- This part carries one side of a drone's sprung landing bow up into the fuselage.
- Below: the bow, a flat strip 34 mm wide, held by an M5 screw that rises through this part. Take the bow's upper face as the datum.
- Above: a 3 mm plate whose underside is 18 mm over the datum. It has a 6.4 mm hole for the M5 screw's nut, and two 3.4 mm holes, 10.5 mm ahead of and behind it.
- Two frames stand 31 mm apart, face to face, with the M5 axis midway. Between them a 3 mm brace, 7.5 to 10.5 mm over the datum, steadies this part; its opening is cut to suit.
- The M5 axes of the two sides are 51 mm apart. A landing on one foot, 250 N at 161 mm from the centre line, presses one side with 913 N and pulls the other with 663 N.
- Wet grass and dust. 400 needed a year.

The load is mostly a straight push between bow and plate, so a plain block does the job: 10 x 30 x 18 mm, sawn from 6061 bar, drilled and anodised. Its height is the distance to be bridged. Its 30 mm length leaves 0.5 mm to each frame and seats the bow across most of its 34 mm width, so the bow can't rock fore and aft.

The M5 screw passes through a 5.5 mm hole and clamps bow, block and plate in one stack, so the 663 N pull never goes through a thread in the block. The 913 N push spreads over about 276 mm², only 3.3 MPa.

Two M3 threads in the top, 21 mm apart, hold the block to the plate when the bow is taken off. They are 8.5 mm deep, with the tapping drill going 2 mm further.

CAD program (FreeCAD, mm):

```python
"""Gear saddle."""

import FreeCAD as App
import Part
from FreeCAD import Vector

GEAR_SADDLE, GEAR_SADDLE_SCREWS, GEAR_SADDLE_TAP = (10, 30, 18), 21, 8.5  # it seats the bow across its width, and is screwed to the gear plate close to both frames


def make_gear_saddle():
    width, length, height = GEAR_SADDLE
    saddle = Part.makeBox(width, length, height, Vector(-width / 2, -length / 2, 0))
    holes = [Part.makeCylinder(2.75, height + 2, Vector(0, 0, -1))]
    for y in (-GEAR_SADDLE_SCREWS / 2, GEAR_SADDLE_SCREWS / 2):
        top = Vector(0, y, height)
        holes.append(Part.makeCylinder(1.5, GEAR_SADDLE_TAP, top, Vector(0, 0, -1)))
        holes.append(Part.makeCylinder(1.25, GEAR_SADDLE_TAP + 2, top, Vector(0, 0, -1)))
    for hole in holes:
        saddle = saddle.cut(hole)
    return saddle.removeSplitter()


result = make_gear_saddle()
Part.show(result)
```
